- Carries the roll motion along a robot's forearm, from a belt pulley at the elbow to the wrist.
- Datum: the tube's front end.
- Front: sits in an aluminium spindle's socket, 41.04 mm bore and 20 mm deep, and must turn with it as one shaft.
- Rear: a ball bearing, 40 mm bore, at 947 to 954 mm; a keyless clamping bush, 40 mm bore, at 973 to 997 mm.
- Another drive tube, 31 mm outside, turns inside it.
- Torque: 18 N m rated, 28 N m peak, reversing.
- Twist: at most 0.35° at rated torque.
- Its weight is carried by the arm, so keep it low.
- Quantity: 60 a year.

Under its torque, twist decides this part, not strength. The socket allows 41 mm outside, and the inner tube needs more than 31 mm inside. A 3.5 mm wall leaves a 34 mm bore, with 1.5 mm of clearance all round.

In aluminium that gives 26,000 × 146,200 / 997 = 3,800 N m/rad, so 18 N m twists it by 0.27°. Steel would be stiffer, but the same tube would weigh 3.2 kg instead of 1.1. Aluminium also welds to the spindle.

I saw precision tube to 997 mm and weld it into the socket. Welding bends a long shaft, so it is straightened first and ground afterwards. Only the last 51 mm is ground, to 40 mm for bearing and bush, in line with the spindle's seats. Peak torque puts about 5 MPa on the thinner wall there.

The bush squeezes that wall much harder. Over a 34 mm bore the stress is 2 / (1 − (34/40)²) = 7.2 times the bush's pressure, so the 100 MPa or more of a fully tightened bush would crush the tube. Its screws must be tightened only to the share of their catalogue torque that gives 20 MPa. That puts 144 MPa on the wall, and still grips with about 140 N m at a friction of 0.12. But it is a fifth of the full torque or less, and many makers allow no less than about 60%. So the bush's maker must first allow it, or supply a bush with fewer screws that gives 20 MPa.

The part in CadQuery (millimetres):

```python
"""Roll tube. z runs toward the elbow from the wrist's centre; the tube's front end lies at z = 95."""

import cadquery as cq

FOREARM = 1160
GRIP = 0.01
B6808 = dict(d=40, D=52, b=7)
ROLL_TUBE = dict(d=41, wall=3.5, start=95, end=FOREARM - 68, ground=51, journal=B6808["d"])

t = ROLL_TUBE
tube = (
    cq.Workplane("XY", origin=(0, 0, t["start"]))
    .circle(t["d"] / 2)
    .extrude(t["end"] - t["ground"] - t["start"])
    .faces(">Z")
    .workplane()
    .circle((t["journal"] + GRIP) / 2)
    .extrude(t["ground"])
    .faces(">Z")
    .workplane()
    .hole(t["d"] - 2 * t["wall"])
)

result = tube
```
